Behind the twenty magnets of an outer-rotor motor, the flux has to pass from each magnet to the next, and this ring is its path. The magnets are 10 mm long and 13° wide, from 17.8 to 19.28 mm in radius, with about 1 T at their inner faces; from their front ends an aluminium spigot, 38.56 mm across and 1.5 mm high, continues forward and carries the ring. It turns at 3,720 rpm inside a fixed 42.9 mm bore, in dry air from -20 °C up to about 100 °C, and 5,000 are needed a year.

The ring has to carry flux, so it is steel. It turns with the magnets and sees a nearly steady field, so solid S235 does and laminations would gain little.

Half of each magnet's flux goes each way round. A magnet is 4.0 mm wide at its inner face, so a wall of 1.2 mm carries about 4.0 x 1 / 2 / 1.2 = 1.7 T. That is close to what mild steel takes, and a thinner wall would throttle the motor. At 41 mm outside, the ring runs 0.95 mm clear of the fixed bore.

The bore is 38.6 mm, which leaves 0.02 mm a side for adhesive on magnets and spigot. The length of 11.5 mm covers both. I turn it from seamless tube, break the edges by 0.15 mm and zinc plate it against rust.

The model, in build123d:

```python
"""Rotor back iron."""

from build123d import *

EDGE = 0.15  # broken edge
STATOR_D = 35
AIR_GAP = 0.3
MAGNET_T = 1.5
MAGNET_H = 10
ROTOR_D = 41
IRON_BORE = STATOR_D + 2 * (AIR_GAP + MAGNET_T)
BELL_SPIGOT = 1.5
IRON_H = MAGNET_H + BELL_SPIGOT


def wall(diameter, height, edge=0):
    """The outline of a plain cylinder or bore with both edges broken."""
    return [(diameter, 0, edge), (diameter, height, edge)]


def half_section(outside, inside):
    """Half the section of a turned piece, on the XZ plane."""
    corners = outside + inside[::-1]
    with BuildSketch(Plane.XZ) as section:
        Polygon(*[(d / 2, z) for d, z, _ in corners], align=None)
        for d, z, edge in corners:
            if edge:
                chamfer(section.vertices().sort_by_distance((d / 2, z, 0))[0], edge)
    return section.sketch


with BuildPart() as iron:
    revolve(half_section(wall(ROTOR_D, IRON_H, EDGE), wall(IRON_BORE, IRON_H, EDGE)))

result = iron.part
```
